Body panel over the battery bay of a firefighting robot. Distances run back from the nose plate's rear face, sideways from the centre plane, and up or down from the post tops.

- Posts: four, M6, at ±238, 208 and 447 back.
- Nose plate, welded on: 526 wide, from 206 to 17 below; its middle rises to 45 above and closes the hood's front. With its equipment it weighs about 8 kg.
- Camera on the nose plate: 94 wide, 80 deep, rising above the posts under a welded hood 240 to 270 wide.
- Hull rim: 520 wide, its top 198 below.
- Water neck: 112 across, 701 back. A collar round it starts 3 above.
- Spray head: M16 stem, 200 to the left, 701 back.
- Next cover: begins 729.5 back.
- Tracks: from 300 out.
- Must come off forwards with the neck in place. Rain, spray and hands.
- 60 a year.

One folded sheet makes the deck, both skirts and the sloping front. DC01 folds and welds well, and 2 mm fits under the collar with 1 mm to spare. Laser and press brake need no tools of their own at this volume.

The skirts give the sheet its stiffness between only four posts. They reach 8 mm below the rim's top and stand 1 mm off it, so water drips outside the hull. From 120 mm behind the nose plate the deck drops at 9° to meet the plate's upper edge.

A notch 140 mm wide and 98 mm deep lets the camera rise through, with room behind it for the cable. The hood covers the notch.

The neck's slot is 128 mm wide, 8 mm clear all round, and open at the rear edge, so the cover slides off forwards. Post holes of 7 mm take up folding errors. The blank's cut edges are broken by 0.3 mm for hands, and the corner reliefs are welded shut.

The part in CadQuery (millimetres):

```python
"""Front cover. The nose plate's rear face lies at y = -787 and the post tops at z = 638; +y runs back, +x to the left."""

from math import cos, radians, sin, tan
import cadquery as cq


def both_sides(points):
    """Closes half an outline by its mirror image in u."""
    return [*points, *[(-p[0], *p[1:]) for p in reversed(points)]]


SHEET_HOLE = 7  # coarse clearance for M6 in folded sheet
EDGE_BREAK = 0.3  # on cut edges that a hand meets
BAY_YS = (-519, 0, 519)
POST_X = 238
END_POST_YS = (-60, 179)
POST_YS = [BAY_YS[0] + y for y in END_POST_YS]
DECK, PAN_Y = 640, -86
NECK_D = 112
COVER_X, COVER_T, COVER_LOW, NOSE_Y, NOSE_T = 263, 2, 432, -790, 3
COVER_FLAT, COVER_FRONT = COVER_X - 2 * COVER_T, NOSE_Y + NOSE_T
SEAM_YS, SEAM = (-58, 440), 1
FRONT_BREAK = -667
FRONT_SLOPE = 9
FRONT_EDGE = DECK - (FRONT_BREAK - COVER_FRONT) * tan(radians(FRONT_SLOPE))
SPRAY_HEADS = [(200, -86), (-200, 16)]

seam, relief, wide, tangent = SEAM_YS[0] - SEAM / 2, COVER_FLAT - 4, COVER_X - COVER_T - 0.7, DECK - 2 * COVER_T - 1
fold_y = FRONT_BREAK + 4  # front end of the side bends
fold_length = seam - fold_y
slope = radians(FRONT_SLOPE)


def channel(half_width, top, radius):
    """A block under z = top, as long as the side bends, with its upper long edges rounded."""
    return (
        cq.Workplane("XY", origin=(0, fold_y, COVER_LOW))
        .box(2 * half_width, fold_length, top - COVER_LOW, centered=(True, False, False))
        .edges("|Y and >Z")
        .fillet(radius)
    )


def front_bend(radius, angle):
    """Point (y, z) on the bend between the deck and the front flap."""
    return FRONT_BREAK - radius * sin(angle), DECK - 2 * COVER_T + radius * cos(angle)


def down_slope(y):
    """Place of y on the front flap, measured from the end of its bend."""
    return (y - FRONT_BREAK) / cos(slope) + 2 * COVER_T * sin(slope)


# deck with its two skirts
cover = channel(COVER_X, DECK, 2 * COVER_T).cut(channel(COVER_X - COVER_T, DECK - COVER_T, COVER_T))

# the skirts run on to the nose plate
cheek = (
    cq.Workplane("YZ", origin=(COVER_X - COVER_T, 0, 0))
    .polyline([
        (fold_y, COVER_LOW),
        (COVER_FRONT, COVER_LOW),
        (COVER_FRONT, FRONT_EDGE),
        (FRONT_BREAK - 30, tangent),
        (fold_y, tangent),
    ])
    .close()
    .extrude(COVER_T)
)
cover = cover.union(cheek).union(cheek.mirror("YZ"))

# front bend, between the bend reliefs
bend = (
    cq.Workplane("YZ")
    .moveTo(fold_y, DECK)
    .lineTo(FRONT_BREAK, DECK)
    .threePointArc(front_bend(2 * COVER_T, slope / 2), front_bend(2 * COVER_T, slope))
    .lineTo(*front_bend(COVER_T, slope))
    .threePointArc(front_bend(COVER_T, slope / 2), (FRONT_BREAK, DECK - COVER_T))
    .lineTo(fold_y, DECK - COVER_T)
    .close()
    .extrude(relief, both=True)
)

# front flap
flap_plane = cq.Plane(
    origin=(0, *front_bend(2 * COVER_T, slope)),
    xDir=(1, 0, 0),
    normal=(0, -sin(slope), cos(slope)),
)
flap = (
    cq.Workplane(flap_plane)
    .polyline(both_sides([
        (relief, 0),
        (relief, down_slope(FRONT_BREAK - 4)),
        (wide, down_slope(FRONT_BREAK - 4)),
        (wide, down_slope(COVER_FRONT + 0.1)),
        (70, down_slope(COVER_FRONT + 0.1)),
        (70, down_slope(FRONT_BREAK - 22)),
    ]))
    .close()
    .extrude(-COVER_T)
)
cover = cover.union(bend).union(flap)

# half of the neck opening, at the seam
neck = (
    cq.Workplane("XY", origin=(0, seam, DECK))
    .slot2D(2 * (seam - PAN_Y) + NECK_D + 16, NECK_D + 16, 90)
    .extrude(-COVER_T)
)
cover = cover.cut(neck)

# break the sheet's outline on both skins; the lines where the bends begin and end stay as they are
bend_lines = (fold_length, 2 * relief)
cover = (
    cover.edges()
    .filter(lambda e: e.Length() > 1.8 * COVER_T and all(abs(e.Length() - line) > 1e-3 for line in bend_lines))
    .chamfer(EDGE_BREAK)
)

# post and spray head holes
post_holes = (
    cq.Workplane("XY", origin=(0, 0, DECK))
    .pushPoints([(s * POST_X, y) for y in POST_YS for s in (1, -1)])
    .circle(SHEET_HOLE / 2)
    .extrude(-COVER_T)
)
spray_hole = (
    cq.Workplane("XY", origin=(0, 0, DECK))
    .pushPoints(SPRAY_HEADS[:1])
    .circle(16.5 / 2)
    .extrude(-COVER_T)
)

result = cover.cut(post_holes).cut(spray_hole)
```
